- Keeps hosed water and rain out of a service opening in a vehicle's side skin.
- All sizes are from the opening's centre. The opening is 295 x 260 mm; the flat lid over it is 375 x 340 mm with 10 mm corner radii.
- Four screws at ±167.5 and ±150 mm have 12 mm shoulders, which hold the lid 2.6 mm off the skin. The screws seal themselves under their heads.
- The lid is opened for service and shut again many times.
- Quantity: 60 a year.

The gap is fixed at 2.6 mm, so the foam's thickness decides how hard it seals. A 4 mm sheet is squeezed by 35%, and the shoulders keep anyone from crushing it further.

I run the seal outside the screws. Inside them, water under the lid's edge could still reach the screws' holes in the skin. The frame is 371 x 336 mm outside, which leaves 2 mm under the lid's edge for the foam to spread. It is 10 mm wide, so its inner edge passes 8 mm from the screws' centres and 2 mm from their shoulders. The corners are rounded, 10 mm outside and 4 mm inside.

At 60 a year a cutting die isn't worth buying, so it is laser-cut in one piece from sheet. That also avoids a joint where water could creep through.

Nothing in the frame's shape holds it once the screws are out, so a plain one would drop off the upright skin each time the lid is opened. I therefore chose a sheet of closed-cell EPDM foam with adhesive on one face. The frame is stuck to the painted lid, 2 mm in from its edge all round, and comes off and goes back with it. Its other face stays bare, so that it parts from the skin. The closed cells keep water from seeping through the foam.

The model, in CadQuery:

```python
"""Narrow gasket."""

import cadquery as cq

HATCH_RIM = 20
GASKET_T = 4  # closed-cell EPDM foam, self-adhesive on one face, which is stuck to the lid
GASKET_W = 10
HATCHES = {"Narrow": (335, 300), "Side": (465, 300), "Wide": (725, 300), "Centre": (280, 380)}  # between the screws

kind = "Narrow"

w, h = (size + 2 * HATCH_RIM - 4 for size in HATCHES[kind])

window = (
    cq.Workplane("XY")
    .rect(w - 2 * GASKET_W, h - 2 * GASKET_W)
    .extrude(GASKET_T)
    .edges("|Z")
    .fillet(4)
)

result = (
    cq.Workplane("XY")
    .rect(w, h)
    .extrude(GASKET_T)
    .edges("|Z")
    .fillet(10)
    .cut(window)
)
```
